This part ties the gearmotor, screw bearings and cover to the base of a small motorised slide.

Datum: x from mid-travel toward the motor, y across, z from the base's underside. The screw axis is at y = 0, z = 11.5.

- Base: channel 30.6 wide, floor at z = 3, ending at x = 22.5. M2 screws rise through it at x = 9.5 and 19.5, y = ±12.9.
- Keep free above z = 3: |y| < 9.5 up to x = 33 for springs; |y| < 10.5 from x = 13.4 to 20.2, where two M3 countersunk screws go down into the base after the mount is in.
- Keep free above z = 9.5: everything up to x = 33.5, which the carriage reaches at its rear stop.
- Bearing sleeve: 8.97 spigot, x = 34 to 38, bonded.
- Coupling: 8 across, x = 38.8 to 48.8; set screws at x = 40.3 and 47.3, turned from above.
- Motor plate: seats at x = 50.2, with a 16.96 pilot, 0.8 long.
- M2 studs there, from the axis: (-10.2, -5.5), (10.2, 5.5), (±10.7, 0).
- Cover: 30 x 19.5 outside, 27 x 16.5 inside, from x = 36.
- A 1.2 mm lead with plug passes underneath.
- Thrust 30 N; 180 a year.

Motor and bearings must share one axis, so both seats are in one piece, milled from 6061-T6. The 9 mm bore and the 17 mm recess for the motor plate are both cut from the rear, in one setting. The recess is 1 mm deep: at 0.8 mm, exactly the length of the plate's pilot, a slightly long pilot would keep the plate off its seat. That leaves a wall of 0.4 mm to the rear key hole, where the plate doesn't bear.

Springs fill the middle of the base, so the mount reaches in with two prongs, one each side. They leave 21.2 mm free between them and end at z = 8.5, 1 mm under the moving parts. Across the outside they measure 30.56 mm, which gives 0.04 mm of play in the channel and sets the direction of the axis. Chamfered tips help them in. Four M2 threads take the base's screws.

The 2 mm flange stops the cover. Behind it a 26.7 x 16.2 block fills the cover's mouth with 0.15 mm all round and encloses the coupling. Two 3 mm holes in its top admit the key for the set screws. A duct along the underside passes the lead and its plug. Its inside corner at x = 36, y = 9.5 has a radius of 2.1 mm, like the other pockets, as no cutter leaves it square.

The part in CadQuery (millimetres):

```python
"""Motor mount."""

import cadquery as cq

PITCH = {1.6: 0.35, 2: 0.4, 2.5: 0.45, 3: 0.5, 4: 0.7}
STAGE = 45
END = STAGE / 2
AXIS_Z = 11.5
FLOOR = 3
CHANNEL_Y = 15.3
TOOL_R = 2.1  # inside corners that a 4 mm cutter leaves
MOUNT_BORE = 9
COUPLING_X = 38.8
COUPLING_SCREWS = (1.5, 8.5)
COVER_W = 30
COVER_H = 19.5
COVER_WALL = 1.5
FLANGE_X = 34
COVER_X0 = 36
COVER_Z0 = AXIS_Z - COVER_H / 2
SPIGOT_W, SPIGOT_H = COVER_W - 2 * COVER_WALL - 0.3, COVER_H - 2 * COVER_WALL - 0.3
SPIGOT_X1, SPIGOT_R, KEY_HOLE_D = 50.2, 1, 3
SLIP_FIT = 0.04  # of the prongs in the base's channel, and of the motor plate in its recess
PRONG_X0, PRONG_Y, PRONG_Z, PRONG_LEAD_IN, PRONG_SCREW_X, PRONG_SCREW_Y = 6.5, 10.6, 8.5, 0.6, (9.5, 19.5), 12.9
DUCT_X0 = 30
DUCT_Y0 = 3.5
DUCT_Y1 = 9.5
DUCT_Z = 5.4
RECESS_D, RECESS_DEPTH, RECESS_OPEN = 17, 1, 8  # centres the motor plate on the bearings; 0.2 deeper than the plate's pilot is long
POST_Y = 10.2
POST_Z = 5.5
STANDOFF_TAP = 4
POSTS = [(-POST_Y, -POST_Z), (POST_Y, POST_Z)]
TIE_Y = 10.7
TIE_TAP = 6
TIES = [(-TIE_Y, 0), (TIE_Y, 0)]


def block(x0, x1, y0, y1, z0, z1):
    return cq.Workplane("XY", origin=(x0, y0, z0)).box(x1 - x0, y1 - y0, z1 - z0, centered=False)


def pocket(x0, x1, y0, y1, z0, z1, radius):
    return block(x0, x1, y0, y1, z0, z1).edges("|Z").fillet(radius)


def drill(plane, points, d, depth):
    return plane.pushPoints(points).circle(d / 2).extrude(depth)


def tap(plane, points, d, depth):
    """A blind thread, and the core hole that runs on under it."""
    thread = drill(plane, points, d, -depth)
    core = drill(plane, points, d - PITCH[d], -(depth + 2 * PITCH[d]))
    return thread.union(core)


def both(value):
    return (-value, value)


PRONG_SCREWS = [(x, y) for x in PRONG_SCREW_X for y in both(PRONG_SCREW_Y)]

half = CHANNEL_Y - SLIP_FIT / 2
rear = cq.Workplane("YZ", origin=(SPIGOT_X1, 0, AXIS_Z))

prongs = block(PRONG_X0, FLANGE_X, *both(half), FLOOR, PRONG_Z).faces("<X").edges("|Z").chamfer(PRONG_LEAD_IN)
spigot = (
    cq.Workplane("YZ", origin=(COVER_X0, 0, AXIS_Z))
    .rect(SPIGOT_W, SPIGOT_H)
    .extrude(SPIGOT_X1 - COVER_X0)
    .edges("|X")
    .fillet(SPIGOT_R)
)

mount = (
    block(FLANGE_X, COVER_X0, *both(half), COVER_Z0, COVER_Z0 + COVER_H)
    .union(block(END, FLANGE_X, *both(half), COVER_Z0, FLOOR))
    .union(prongs)
    .cut(pocket(0, FLANGE_X, *both(PRONG_Y), FLOOR, PRONG_Z, TOOL_R))
    .union(spigot)
    .cut(pocket(DUCT_X0, SPIGOT_X1, *both(DUCT_Y0), COVER_Z0, DUCT_Z, TOOL_R))
    .cut(pocket(COVER_X0, SPIGOT_X1 + 2 * TOOL_R, -DUCT_Y0, DUCT_Y1, FLOOR, DUCT_Z, TOOL_R))  # runs out at the rear
    .cut(rear.circle(RECESS_D / 2).extrude(-RECESS_DEPTH))
    .cut(rear.rect(RECESS_OPEN, COVER_H).extrude(-RECESS_DEPTH))
    .cut(drill(rear, [(0, 0)], MOUNT_BORE, FLANGE_X - SPIGOT_X1))
    .cut(
        drill(
            cq.Workplane("XY", origin=(0, 0, AXIS_Z)),
            [(COUPLING_X + x, 0) for x in COUPLING_SCREWS],
            KEY_HOLE_D,
            SPIGOT_H / 2,
        )
    )
    .cut(drill(cq.Workplane("XY", origin=(0, 0, FLOOR)), PRONG_SCREWS, 2, PRONG_Z - FLOOR))
    .cut(tap(rear, POSTS, 2, STANDOFF_TAP))
    .cut(tap(rear, TIES, 2, TIE_TAP))
)

result = mount
```
